- Steadies a small flying wing in yaw and is its rear support on the ground. The same piece serves both wings.
- Measured from the wing's trailing edge and chord plane, in mm.
- Its seat is a slot 4.2 wide, from 60 to 134 ahead, open below and 1.7 above the chord plane at its roof. The seat's fork ends 22 below.
- Two M3 bolts cross the slot at 71 and 123 ahead, 16 below.
- The wing's underside is 9 below at 138 ahead and 0.7 below at the trailing edge.
- The ground is 130 below.
- Side area: at least 0.012 m².
- Side load in a skidding landing: 37 N at the ground.
- It should break before its seat, which is bonded into the wing.
- Wet grass and stones. 600 a year.

A fin that may break should be cheap and quick to change. This one is a flat plate of 4 mm plywood, laser-cut, drilled for its two bolts and painted.

A tongue 74 mm long fills the slot and puts the bolts 52 mm apart. Below the wing the plate spreads to 140 mm and narrows to 82 at the ground, before its corners are rounded, which gives about 0.014 m². The leading edge slopes back, and its lower corner has a 30 mm radius so that it rides over grass. The rear corner has 10 mm.

At the fork's lower end, 37 N acts on a lever of 108 mm. Counting only the 74 mm that the fork grips, the stress is 37 × 108 / (74 × 4² / 6) = 20 MPa. Plywood stands that along its face grain, where it bears some 60 MPa. Across it, three-ply of this thickness bears only about 10, so the fin must be cut with its face grain upright.

Cut so, it breaks only at 37 × 60 / 20 = 111 N or more, and nothing yet shows that the seat, whose nylon cheeks are 2.4 mm thick, holds longer. Before the fins are cut in number, one must be pushed sideways at its lower edge, in a bonded seat, until something breaks. If that is the seat, a row of holes just below the fork must weaken the fin, though not below 37 N.

At the slot the top edge keeps 0.3 mm from the wing's skin and the tongue 0.2 from the slot's roof, so a push straight up goes into the seat, not the skin. But the fin stands on the ground mostly behind its slot, and a hard landing can tip it. With 0.2 mm of play at the roof and 0.4 at the front bolt, whose holes in fin and seat are both 3.4, the tail of the top edge rises 0.2 + 62 × 0.6 / 63 = 0.8 mm. A gap of 0.3 mm there would be 0.5 too small, and the fin would press on the wing's trailing edge. So the gap widens evenly from 0.3 mm at the slot's rear end to 1 mm at the tail.

The model below shows neither the grain's direction nor any row of weakening holes.

The part in OpenSCAD (millimetres):

```openscad
/* Fin. Bolted in its seat, and meant to be the weaker of the two. Its trailing edge stands out behind the wing's.
Drawn flat: x runs aft from the wing's trailing edge, y up from the chord plane. */

$fn = 96;

GROUND = 130;  // the chord plane above the floor, standing on skids and fins
PLAY = 0.2;
GLUE = 0.1;
M3_CLEAR = 3.4;
SKIN = 0.5;
EDGE = 0.25;
RAMP = 0.06;
FIN_NUB = 2;
TAIL_GAP = 1;  // below the wing at the fin's tail, which rises 0.8 when the fin tips in its slot
FIN_THICK = 4;
FIN_NOSE = -138;
FIN_TIP = 82;
FIN_TONGUE = [-134, -60];
FIN_TOP = 1.5;
FIN_BOLTS = [[-123, -16], [-71, -16]];
FORK_Z = -22;
TIP_FRONT_R = 30;
TIP_BACK_R = 10;

// Half the wing's thickness over the plane ramps.
function ramp(y) = EDGE + SKIN - RAMP * (y + SKIN);

function root(y) = [y, -ramp(y) - PLAY - GLUE];

front = FIN_TONGUE[0];
back = FIN_TONGUE[1];
tip_x = FIN_NUB - FIN_TIP;
tip_angle = atan2(FORK_Z + GROUND, FIN_NOSE - tip_x);  // between the leading edge and the floor

module blade() {
    hull() {
        polygon([
            root(FIN_NOSE),
            [FIN_NOSE, FORK_Z],
            [FIN_NUB, -ramp(FIN_NUB) - TAIL_GAP],
            root(back)
        ]);
        translate([tip_x + TIP_FRONT_R / tan(tip_angle / 2), TIP_FRONT_R - GROUND])
            circle(TIP_FRONT_R, $fn = 240);
        translate([FIN_NUB - TIP_BACK_R, TIP_BACK_R - GROUND])
            circle(TIP_BACK_R);
    }
}

module tongue() {
    translate([front, FORK_Z])
        square([back - front, FIN_TOP - FORK_Z]);
}

linear_extrude(FIN_THICK)
    difference() {
        union() {
            blade();
            tongue();
        }
        for (p = FIN_BOLTS)
            translate(p)
                circle(M3_CLEAR / 2);
    }
```
